Shaft of a 12 V motor that drives a toothed sector. Stations in mm from the engine's mounting face, forward positive.
- Sector: module 1.25, one start, right-hand, 9 pitch diameter, 20°; contact from 25 to 41.
- Steady bush: 4.5 bore, 47 to 52.
- Seal lip for a 12 shaft, near 11.
- Front bearing: 12 bore, -1 to 7, fixed both ways. A soft ring 1.6 long on its front face must be anchored to the shaft. Both pass over the worm.
- Lamination stack: 10.94 bore, -54 to -14, with an insulator on to -7.5.
- Commutator: 10 bore, -80 to -61.
- Rear bearing: 8 bore, -89 to -82.
- A 4 mm hex key enters the rear end at least 4.
- Loads: 0.52 N m, 600 N thrust either way, 8,100 rpm.
- 100,000 a year.

One piece of 42CrMo4 carries everything, so no joint can put the worm out of line with its bearings. It is turned, its worm induction hardened, and its seats ground between centres.

Diameters step up from the rear, 8, 10, 11 and 14.4 mm, so commutator and stack slide on from that end. The 14.4 mm shoulder backs the front bearing. Ahead of the bearing an 11 mm groove takes the soft ring, and the seal's track is 11.96 mm. The 11.5 mm worm passes the 12 mm bearing.

The thread is at full depth from 22.2 mm, after a run-out of three quarters of a turn. At its 6 mm root, 0.52 N m gives 12 MPa in torsion. Thrust and separating force, carried between bearing and bush, add roughly 200 MPa in bending.

The socket is 4.05 mm across flats and 5 deep, over a hole drilled 7 deep for chips. Its 60° mouth also serves as the rear centre. Reliefs at the shoulders let the grinding wheel run out.

CAD program (CadQuery, mm):

```python
"""Worm shaft."""

import cadquery as cq
from math import ceil, cos, pi, radians, tan

FRONT_BEARING, FRONT_Z = (12, 28, 8), -1  # ISO 15 size 6001; fixed both ways
REAR_BEARING, REAR_Z = (8, 22, 7), -89  # ISO 15 size 608; floating
BEARING_FIT = 0.005
SEAT_Z = FRONT_Z + FRONT_BEARING[2]
THRUST_D = 14.4
GROOVE_D, GROOVE_W, GROOVE_Z = 11, 1.1, SEAT_Z + 0.3
SEAL_BORE = 12
MODULE, WORM_PITCH_D, PRESSURE_ANGLE, GROOVE_FLOOR, ROOT_FILLET = 1.25, 9, 20, 1, 0.38
LEAD, WORM_D, ROOT_D = pi * MODULE, WORM_PITCH_D + 2 * MODULE, WORM_PITCH_D - 2.4 * MODULE
WORM_Z, FULL_DEPTH_Z, WORM_END_Z, WORM_CHAMFER = 18.5, 22.2, 46, 1.5
RUN_OUT, RUN_OUT_RISE = 0.75, 3.25  # turns over which the groove climbs out of the shaft, and how far
TIP_D, TIP_Z, CENTRE_D, CENTRE_DRILL, CENTRE_DEPTH = 4.5, 53, 2.8, 1.5, 4
TRACK_D, TRACK_Z, SHAFT_LEAD = SEAL_BORE - 0.04, 17.5, (0.35, 0.7)  # the seal's track; lead-ins (deep, long)
SHAFT_D, CORE_D = FRONT_BEARING[0] + BEARING_FIT, 11  # the core is knurled under the stack only
JOURNAL_D, JOURNAL_Z, RELIEF = REAR_BEARING[0] + BEARING_FIT, REAR_Z + REAR_BEARING[2], 0.4
HEX_AF, HEX_DEPTH, HEX_MOUTH, HEX_DRILL, HEX_DRILL_DEPTH = 4.05, 5, 5, 4.1, 7  # for a 4 mm ISO 2936 key
SHEET_T = 0.5
SHEETS = 80
STACK_Z = -54
STACK_L = SHEETS * SHEET_T
SPIDER_HUB_L = 6.5
CORE_Z = STACK_Z + STACK_L + SPIDER_HUB_L
BAR_L = 19
BAR_Z = -80
BUSH_BORE = 10
BUSH_SEAT_D, BUSH_SEAT_Z = BUSH_BORE + 0.028, BAR_Z + BAR_L  # s6 in H7


def half_section(*corners):
    """A section (radius, station) to revolve about z."""
    return cq.Workplane("XZ").polyline(corners).close()


def ring(bore, outside, height):
    return cq.Workplane("XY").circle(outside / 2).circle(bore / 2).extrude(height)


def centre_hole(drill, mouth, depth):
    """A drilled hole with a 60 degree mouth for the centres of lathe and grinder."""
    return half_section(
        (0, 0), (mouth / 2, 0), (drill / 2, (drill - mouth) / 2 / tan(radians(30))),
        (drill / 2, drill / 2 * tan(radians(20)) - depth), (0, -depth),
    ).revolve(360, (0, 0, 0), (0, 1, 0))


def worm_groove():
    """One full turn of the groove toward the tip, and its run-out the other way."""
    flank = GROOVE_FLOOR / 2 + RUN_OUT_RISE * tan(radians(PRESSURE_ANGLE))
    corners = [
        (ROOT_D / 2, 0, GROOVE_FLOOR / 2), (ROOT_D / 2 + RUN_OUT_RISE, 0, flank),
        (ROOT_D / 2 + RUN_OUT_RISE, 0, -flank), (ROOT_D / 2, 0, -GROOVE_FLOOR / 2),
    ]
    blank = cq.Workplane(obj=cq.Face.makeFromWires(cq.Wire.makePolygon(corners, close=True)))
    section = blank.val().fillet2D(ROOT_FILLET, blank.vertices("<X").vals()).outerWire()

    helix = cq.Wire.makeHelix(LEAD, LEAD, WORM_PITCH_D / 2)
    turn = cq.Workplane(obj=section).toPending().sweep(helix, isFrenet=True)

    shares = [k / 12 for k in range(13)]
    run_out = cq.Solid.makeLoft([
        section.moved(
            cq.Location((0, 0, 0), (0, 0, 1), -360 * RUN_OUT * s)
            * cq.Location((RUN_OUT_RISE * s, 0, -LEAD * RUN_OUT * s))
        )
        for s in shares
    ])
    return turn, cq.Workplane(obj=run_out)


SHAFT_GROOVES = [(GROOVE_D, GROOVE_Z), (FRONT_BEARING[0] - RELIEF, FRONT_Z),
                 (BUSH_BORE - RELIEF, BUSH_SEAT_Z - GROOVE_W), (REAR_BEARING[0] - RELIEF, JOURNAL_Z - GROOVE_W)]

journal, seat, core, worm, tip, (deep, long) = JOURNAL_D / 2, BUSH_SEAT_D / 2, CORE_D / 2, WORM_D / 2, TIP_D / 2, SHAFT_LEAD
turn, run_out = worm_groove()

shaft = half_section(
    (0, REAR_Z), (journal - deep, REAR_Z), (journal, REAR_Z + long), (journal, JOURNAL_Z),
    (seat - deep, JOURNAL_Z), (seat, JOURNAL_Z + long), (seat, BUSH_SEAT_Z),
    (core - 0.1, BUSH_SEAT_Z), (core, BUSH_SEAT_Z + long), (core, CORE_Z), (THRUST_D / 2, CORE_Z), (THRUST_D / 2, FRONT_Z),
    (SHAFT_D / 2, FRONT_Z), (SHAFT_D / 2, GROOVE_Z), (TRACK_D / 2, GROOVE_Z), (TRACK_D / 2, TRACK_Z),
    (worm, WORM_Z), (worm, WORM_END_Z - WORM_CHAMFER), (worm - WORM_CHAMFER, WORM_END_Z),
    (tip, WORM_END_Z), (tip, TIP_Z - long), (tip - deep, TIP_Z), (0, TIP_Z),
).revolve(360, (0, 0, 0), (0, 1, 0))

# the corner where the tip meets the end of the worm
shaft = shaft.edges(cq.selectors.BoxSelector(
    (-tip - 0.1, -tip - 0.1, WORM_END_Z - 0.1), (tip + 0.1, tip + 0.1, WORM_END_Z + 0.1), boundingbox=True
)).fillet(0.5)

for d, z in SHAFT_GROOVES:
    shaft = shaft.cut(ring(d, THRUST_D, GROOVE_W).translate((0, 0, z)))

shaft = shaft.cut(centre_hole(CENTRE_DRILL, CENTRE_D, CENTRE_DEPTH).translate((0, 0, TIP_Z)))
shaft = shaft.cut(
    centre_hole(HEX_DRILL, HEX_MOUTH, HEX_DRILL_DEPTH).rotate((0, 0, 0), (1, 0, 0), 180).translate((0, 0, REAR_Z))
)
shaft = shaft.cut(
    cq.Workplane("XY", origin=(0, 0, REAR_Z)).polygon(6, HEX_AF / cos(radians(30))).extrude(HEX_DEPTH)
)

for k in range(ceil((WORM_END_Z - FULL_DEPTH_Z) / LEAD + 0.5)):
    shaft = shaft.cut(turn.translate((0, 0, FULL_DEPTH_Z + k * LEAD)))
shaft = shaft.cut(run_out.translate((0, 0, FULL_DEPTH_Z)))

result = shaft
```
